Under each 40 mm arm tube of a drone hangs a speed controller that sheds about 40 W, in rotor wash, rain and chemical mist; this is its housing. From the tube's axis at the housing's middle, it takes a 118 x 55 mm board, notched 6 x 6 mm at each corner, with its underside 40 mm down on M3 screws at ±55, ±17, a thermal pad 50 x 54 mm that works at 2.5 mm, and silicone poured to 33.5 mm down; a cover over the tube is drawn on by M4 screws at ±58.5, ±26.5. A lamp sits on the inboard end with M3 screws 30 mm down at ±16 and a plug needing an 11 mm way 27.5 mm down and 6 to one side, motor leads leave the outboard end through a 12 mm grommet 26.5 mm down and 14 to the other side, and 80,000 are made a year.

The housing is also the heat sink, so it is metal: A380, die-cast because fins, posts and bosses then come in one shot, and painted against chemicals.

It is a tub 130 x 64 x 45 mm with 2.5 mm side walls drafted 1.5°. Its end walls are cut to half-rounds, so the tube lies in them and the cover's screws clamp it there. The floor's inside is 42.5 mm down, which gives the pad exactly its 2.5 mm under the board. Below, nine fins 6 mm deep run along the arm.

Corner posts take the M4 threads and four bosses the board's M3 threads. The inboard wall is 3.7 mm at the rim, so the lamp's screws find more thread.

Mist will still get in round the leads. Four 3 mm drains therefore pierce the sides, with their lower edges level with the top of the silicone, so hardly any water stays on it.

The model, in FreeCAD:

```python
"""Controller case."""

import math
import FreeCAD as App
import Part
from FreeCAD import Vector

LEFT = 1
RIGHT = -1
TUBE_D = 40
ESC_LENGTH = 130
ESC_W = 64
ESC_DEPTH = 45
ESC_SCREWS = [(x, y) for x in (-58.5, 58.5) for y in (-26.5, 26.5)]
ESC_BOARD_Z = -40
POTTING_Z = -33.5
ESC_BOARD_HOLES = [(x, y) for x in (-55, 55) for y in (-17, 17)]
UP = (0, 0, 1)


def at(x=0, y=0, z=0, out=UP):
    """A place whose Z points along out."""
    return App.Placement(Vector(x, y, z), App.Rotation(Vector(0, 0, 1), Vector(*out)))


def oblong(length, width, radius, x, y, z):
    """A rectangular wire with round corners, centred on (x, y) at height z."""
    arcs = []
    for k, (i, j) in enumerate(((1, 1), (-1, 1), (-1, -1), (1, -1))):
        centre = Vector(x + i * (length / 2 - radius), y + j * (width / 2 - radius), z)
        arcs.append(Part.makeCircle(radius, centre, Vector(0, 0, 1), 90 * k, 90 * (k + 1)))
    edges = []
    for this, after in zip(arcs, arcs[1:] + arcs[:1]):
        edges += [this, Part.makeLine(this.Vertexes[-1].Point, after.Vertexes[0].Point)]
    return Part.Wire(edges)


def prism(length, width, radius, z0, z1, draft, x=0, y=0):
    """The oblong at z0, extruded to z1; it narrows by the draft on the way."""
    inset = abs(z1 - z0) * math.tan(math.radians(draft))
    start = oblong(length, width, radius, x, y, z0)
    end = oblong(length - 2 * inset, width - 2 * inset, radius - inset, x, y, z1)
    return Part.makeLoft([start, end], True, True)


def peg(d, z0, z1, draft, x=0, y=0):
    """A round of diameter d at z0 that narrows by the draft toward z1."""
    height = abs(z1 - z0)
    return Part.makeCone(d / 2, d / 2 - height * math.tan(math.radians(draft)), height,
                         Vector(x, y, z0), Vector(0, 0, math.copysign(1, z1 - z0)))


PITCH = {2.5: 0.45, 3: 0.5, 4: 0.7, 5: 0.8, 6: 1, 8: 1.25, 10: 1.5}


def drilled(places, d, depth, tap_depth=0):
    """Holes that go down the Z of each place; tap_depth for a thread of size d."""
    return [dict(place=place, d=d, depth=depth, tap_depth=tap_depth) for place in places]


def drill(shape, holes):
    tools = []
    for hole in holes:
        d, depth, thread = hole["d"], hole["depth"], hole["tap_depth"]
        wide = thread or depth
        cylinders = [Part.makeCylinder(d / 2, wide + 0.5, Vector(0, 0, -wide))]
        if thread:
            core = (d - PITCH[d]) / 2
            cylinders.append(Part.makeCylinder(core, depth - thread, Vector(0, 0, -depth)))
        tools += [c.transformed(hole["place"].toMatrix()) for c in cylinders]
    return shape.cut(tools)


LAMP_SEAT = App.Placement(Vector(-ESC_LENGTH / 2, 0, 0), App.Rotation(Vector(0, 1, 0), -91.5)) * at(-32)  # on the case's inboard wall
LAMP_SCREWS, LAMP_HOLE = [at(2, y) for y in (-16, 16)], LAMP_SEAT * at(4.5, 6)  # the lamp's plug passes this hole
PHASE_Y = -14
PHASE_Z = -26.5
CASE_GROMMET = (12, 8.5, 14, 2.5)  # hole, bore, flange, panel
PHASE_HOLE = App.Placement(Vector(ESC_LENGTH / 2, 0, 0), App.Rotation(Vector(0, 1, 0), 91.5)) * at(-PHASE_Z, PHASE_Y)
ESC_FLOOR = 2.5 - ESC_DEPTH
ESC_DRAINS = [at(x, side * ESC_W / 2, POTTING_Z + 1.5, (0, side, 0)) for x in (-30, 30) for side in (LEFT, RIGHT)]  # level with the potting's top
ESC_HOLES = (drilled([at(*p) for p in ESC_SCREWS], 4, 13, tap_depth=10)
             + drilled([at(*p, ESC_BOARD_Z) for p in ESC_BOARD_HOLES], 3, 8, tap_depth=6)
             + drilled([LAMP_SEAT * place for place in LAMP_SCREWS], 3, 7, tap_depth=5.5)
             + drilled([LAMP_HOLE], 11, 6)
             + drilled([PHASE_HOLE], CASE_GROMMET[0], 7)
             + drilled(ESC_DRAINS, 3, 6))


def controller_room():
    """Between the corner posts and round the board's bosses; the inboard wall is thicker, for the lamp's screws."""
    posts = [prism(13, 13, 4.5, ESC_FLOOR, 0, 1, x + math.copysign(2, x), y + math.copysign(2, y)) for x, y in ESC_SCREWS]
    bosses = [peg(7, ESC_FLOOR, ESC_BOARD_Z, 3, *p) for p in ESC_BOARD_HOLES]
    return prism(ESC_LENGTH - 6.2, ESC_W - 5, 4.5, 0, ESC_FLOOR, 1.5, 0.6).cut(posts + bosses)


def controller_case_casting():
    case = prism(ESC_LENGTH, ESC_W, 7, 0, -ESC_DEPTH, 1.5)
    case = case.cut(controller_room())
    fins = [prism(100, 2.6, 1, -ESC_DEPTH, -ESC_DEPTH - 6, 3, 0, y) for y in range(-24, 25, 6)]
    pegs = [peg(7, -ESC_DEPTH, -ESC_DEPTH - 6, 3, *p) for p in ESC_BOARD_HOLES]
    case = case.multiFuse(fins + pegs).removeSplitter()
    return case.cut(Part.makeCylinder(TUBE_D / 2, 140, Vector(-70, 0, 0), Vector(1, 0, 0)))


case = drill(controller_case_casting(), ESC_HOLES)

result = case.removeSplitter()
Part.show(result)
```
